Design the return spring for a rev counter's pointer. A magnetic drag of about 0.28 N mm must wind it through 270 degrees at full scale, in even proportion, and it must bring the pointer back every time. It works about 8 mm from a magnet.

Measure from the spindle's axis. The inner end is fixed in a 1 mm wide notch in the face of a 4 mm collet, and must stop short of the 2 mm spindle that runs through it. The outer end passes through a 1 mm wide notch in a fixed tab, whose metal runs from 8.5 to 9.5 mm, and is fixed on the outside. Both notches are cut as deep as your strip needs, and lie at one height. Elsewhere there is room to a radius of 15 mm. A rising pointer winds the spring tighter. The coils must never touch, or the scale goes uneven. We need 40,000 a year.

Steel is ruled out beside a magnet. Phosphor bronze is non-magnetic, springy and easy to solder.

I use flat strip, 0.1 x 1.3 mm, in seven turns. The half-turn radii add up to 64.8 mm, so with the ends the strip is about 208 mm long. The fixed ends and the half turn that lies on the collet don't bend, which leaves about 200 mm to work. Torque at 270 degrees is 110,000 x 1.08e-4 / 200 x 4.71 = 0.28 N mm, the same as the drag. The stress is 0.28 / (1.3 x 0.1² / 6) = 129 MPa, low enough for the spring not to take a set.

The first half turn hugs the collet. After that the pitch is 0.75 mm, which leaves 0.65 between coils. The last turn has a radius 1 mm larger, to keep clear as the spring winds up.

The inner end turns in as a short hook along one wall of the collet's notch. The outer end turns out into a 2.5 mm tail, which stands 0.75 beyond the tab for the solder. The strip is coiled hook first, then heat set.

The part in CadQuery (millimetres):

```python
"""Hairspring. A hook, a half turn that hugs the collet, half turns of growing radius, and a tail out through the anchor tab."""

import math

import cadquery as cq

COLLET_D = 4
HAIR_T, HAIR_W, HAIR_PITCH, HAIR_TURNS = 0.1, 1.3, 0.75, 7
HAIR_STEP = 1  # the last turn stands further out, so that no coils touch when wound
HOOK_L, HAIR_TAIL, NOTCH_W = 0.5, 2.5, 1  # each end lies on the floor and one wall of a notch
HAIR_R, HOOK_R = (COLLET_D + HAIR_T) / 2, (NOTCH_W - HAIR_T) / 2
HOOK_END = (HAIR_R - HOOK_R - HOOK_L, HOOK_R)
HAIR_RADII = [HAIR_R + half * HAIR_PITCH / 2 for half in range(2 * HAIR_TURNS)]
HAIR_BENDS = [*HAIR_RADII[:-2], *(r + HAIR_STEP for r in HAIR_RADII[-2:])]

# the half turns meet on the x axis, right and left by turns
joints = [HAIR_R]
for half, radius in enumerate(HAIR_BENDS):
    joints.append(joints[-1] + (2 * radius if half % 2 else -2 * radius))
tail_x = joints[-1] + HOOK_R

# out along the outer side of the strip
profile = cq.Workplane("XY").moveTo(HOOK_END[0], HOOK_END[1] + HAIR_T / 2).hLine(HOOK_L)
for x in joints:
    profile = profile.tangentArcPoint((x + math.copysign(HAIR_T / 2, x), 0), relative=False)
profile = (
    profile.tangentArcPoint((tail_x, -HOOK_R + HAIR_T / 2), relative=False)
    .hLine(HAIR_TAIL)
    .vLine(-HAIR_T)
    .hLine(-HAIR_TAIL)
)

# and back along the inner side
for x in reversed(joints):
    profile = profile.tangentArcPoint((x - math.copysign(HAIR_T / 2, x), 0), relative=False)
profile = (
    profile.tangentArcPoint((HOOK_END[0] + HOOK_L, HOOK_END[1] - HAIR_T / 2), relative=False)
    .hLine(-HOOK_L)
    .close()
)

result = profile.extrude(HAIR_W / 2, both=True)
```
